This double gear takes drive from the motor of a child's car at up to 2,780 rpm and passes it on, turning on a greased 5 mm steel pin between a base boss at height 0 and a cover boss at 26.5. A steel motor pinion (10 teeth, module 0.8, 20 degrees, shift +0.45, thinned 0.14 mm) stands 25.6 mm to one side at heights -0.5 to 9.5, drives it at 5.4:1 with 62 N at stall, and is pushed in from below whenever the motor is changed. On the other side, 34.375 mm away, it drives an acetal wheel (45 teeth, module 1.25, shift -0.4, thinned 0.12 mm, widening upward at 0.75 degrees a side) at heights 15.2 to 26.2 with 192 N, and a 20 mm steel pinion shares that wheel's axis up to 20.4. The gearbox sees damp; yearly need is 200,000.

PA6 runs quietly on the steel pinion and pairs well with acetal on the other side. It swells in damp, so the 54-tooth wheel's mesh keeps 0.3 mm under the tips and 0.24 mm of backlash. The wheel is 8 mm wide, inside the motor pinion's length, and its lower tooth ends are chamfered to let a new pinion in.

The 10-tooth pinion starts just below the acetal wheel and is 12 mm long. A hollow drum, 17.5 mm across with a 2 mm wall, carries it up from the web. That keeps the teeth short and the walls even, where a solid shank would sink. Root stress at stall is about 25 MPa in both sets of teeth, or 40 MPa with the load at a pinion tooth's tip.

The pinion's draft opposes the acetal wheel's. The bore is 5.15 mm and straight over its middle 15 mm, so the gear does not rock, with draft only toward the ends. At 25.9 mm long, the gear keeps 0.3 mm of float at each end.

The part in CadQuery (millimetres):

```python
"""First gear. Its lower end is on z = 0, which is height 0.3 in the gearbox; FIRST_Z and GEAR_TOP count from 5.7 below height 0."""

import math
import cadquery as cq


class Stage:
    def __init__(self, module, pinion, wheel, shift, addendum, clearance, thinned):
        self.module = module
        self.pinion = pinion
        self.wheel = wheel
        self.shift = shift
        self.addendum = addendum
        self.clearance = clearance
        self.thinned = thinned


STAGE_1 = Stage(0.8, 10, 54, 0.45, 0.85, 0.3, (0.14, 0.1))  # leaves room for the nylon wheel to swell
STAGE_2 = Stage(1.25, 10, 45, 0.4, 0.9, 0.35, (0.15, 0.12))
PRESSURE_ANGLE = 20
ROOT_ROUND = 0.3  # in modules
DRAFT = 1
BORE_DRAFT = 0.75
LEAD_IN = 0.4
ROOT_R = 0.8
GEAR_TOP = 31.9
FIRST_Z, FIRST_WHEEL_W = 6, 8
FIRST_L = GEAR_TOP - FIRST_Z
FIRST_BORE, FIRST_HUB_D = 5.15, 9.2
DRUM_D, DRUM_H, DRUM_WALL = 17.5, 13.9, 2  # a hollow drum carries the pinion, and keeps its teeth short
STRAIGHT = 7.5  # the bore has no draft so far to each side of its middle
WEB, RIM = 2.5, 2.5
TOOTH_CHAMFER = 0.5
MIDDLE_WHEEL_W = 11


def lean(height, angle=DRAFT):
    """How far a drafted wall moves in over its height."""
    return height * math.tan(math.radians(angle))


def polar(radius, angle):
    return radius * math.cos(angle), radius * math.sin(angle)


def tip_radius(stage, pinion=False):
    return stage.module * (stage.pinion / 2 + stage.shift + stage.addendum if pinion else stage.wheel / 2 - stage.shift + 1)


def root_radius(stage, pinion=False):
    """It clears the tips of the stage's other gear."""
    return stage.module * (stage.pinion + stage.wheel) / 2 - tip_radius(stage, not pinion) - stage.clearance


def gear_outline(z, stage, pinion=False, inset=0):
    """Involute teeth with round roots; one tooth points along +x. inset: the draft or grip, all round."""
    module = stage.module
    teeth, shift, thin = (stage.pinion, stage.shift, stage.thinned[0]) if pinion else (stage.wheel, -stage.shift, stage.thinned[1])
    pressure, pitch_r = math.radians(PRESSURE_ANGLE), module * teeth / 2
    base_r = pitch_r * math.cos(pressure)
    tip_r, root_r = tip_radius(stage, pinion) - inset, root_radius(stage, pinion) - inset
    foot_r = max(base_r, root_r + ROOT_ROUND * module)
    thickness = module * (math.pi / 2 + 2 * shift * math.tan(pressure)) - thin
    half = thickness / (2 * pitch_r) + math.tan(pressure) - pressure - inset / base_r
    first, last = (math.sqrt((r / base_r) ** 2 - 1) for r in (foot_r, tip_r))
    rolls = [math.sqrt(first**2 + (last**2 - first**2) * k / 6) for k in range(7)]
    flank = [(base_r * math.hypot(1, roll), half - roll + math.atan(roll)) for roll in rolls]
    step, foot = 2 * math.pi / teeth, flank[0][1]
    outline = cq.Workplane("XY", origin=(0, 0, z)).moveTo(*polar(foot_r, -foot))
    for k in range(teeth):
        turn = k * step
        rising = [polar(r, turn - a) for r, a in flank]
        falling = [polar(r, turn + a) for r, a in reversed(flank)]
        outline = (
            outline.spline(rising[1:], includeCurrent=True)
            .threePointArc(polar(tip_r, turn), falling[0])
            .spline(falling[1:], includeCurrent=True)
            .threePointArc(polar(root_r, turn + step / 2), polar(foot_r, turn + step - foot))
        )
    return outline.close()


def turned(points):
    """A body turned about the z axis, from the (radius, z) corners of half its section."""
    return cq.Workplane("XZ").polyline(points).close().revolve(360, (0, 0, 0), (0, 1, 0))


def dish(inner, outer, mouth, floor, draft=3 * DRAFT):
    """A ring pocket in a wheel's face."""
    slant = lean(abs(floor - mouth), draft)
    pocket = turned([(inner, mouth), (outer, mouth), (outer - slant, floor), (inner + slant, floor)])
    return pocket.faces(">Z" if floor > mouth else "<Z").edges().fillet(ROOT_R)


def tooth_lead_in(radius, end, way):
    """The chamfer on the teeth's ends; way: 1 if the teeth lie above that end."""
    size = TOOTH_CHAMFER
    return turned([(radius - 2 * size, end - way * size), (radius + size, end - way * size), (radius + size, end + way * 2 * size)])


def bore(diameter, length):
    """A moulded bore: straight in the middle, drafted to a lead-in at each end."""
    r, run = diameter / 2, length / 2 - STRAIGHT
    wide = r + lean(run - LEAD_IN, BORE_DRAFT)
    half = [(0, 0), (wide + LEAD_IN, 0), (wide, LEAD_IN), (r, run)]
    return turned(half + [(radius, length - z) for radius, z in reversed(half)])


def make_first_gear():
    mesh_z, web_z = FIRST_L - MIDDLE_WHEEL_W / 2, (FIRST_WHEEL_W - WEB) / 2
    rim_r, drum_r = root_radius(STAGE_1) - RIM, DRUM_D / 2
    # Wheel, with its web in the middle
    gear = (
        gear_outline(0, STAGE_1)
        .extrude(FIRST_WHEEL_W)
        .cut(tooth_lead_in(tip_radius(STAGE_1), 0, 1))
        .cut(dish(drum_r, rim_r, 0, web_z))
        .cut(dish(FIRST_BORE / 4, rim_r, FIRST_WHEEL_W, web_z + WEB))
    )
    # Drum, cored from below
    drum = turned([(0, web_z + WEB), (drum_r, web_z + WEB), (drum_r - lean(DRUM_H - web_z - WEB), DRUM_H), (0, DRUM_H)])
    gear = gear.union(drum).cut(dish(FIRST_HUB_D / 2, drum_r - DRUM_WALL, 0, DRUM_H - WEB, BORE_DRAFT))
    # The pinion's draft opposes the middle wheel's, so that their flanks lie together
    outlines = [gear_outline(z, STAGE_2, True, lean(z - mesh_z, BORE_DRAFT)).val() for z in (DRUM_H, FIRST_L)]
    return (
        gear.union(cq.Workplane(obj=cq.Solid.makeLoft(outlines, True)))
        .cut(tooth_lead_in(tip_radius(STAGE_2, True), FIRST_L, -1))
        .cut(bore(FIRST_BORE, FIRST_L))
    )


result = make_first_gear()
```
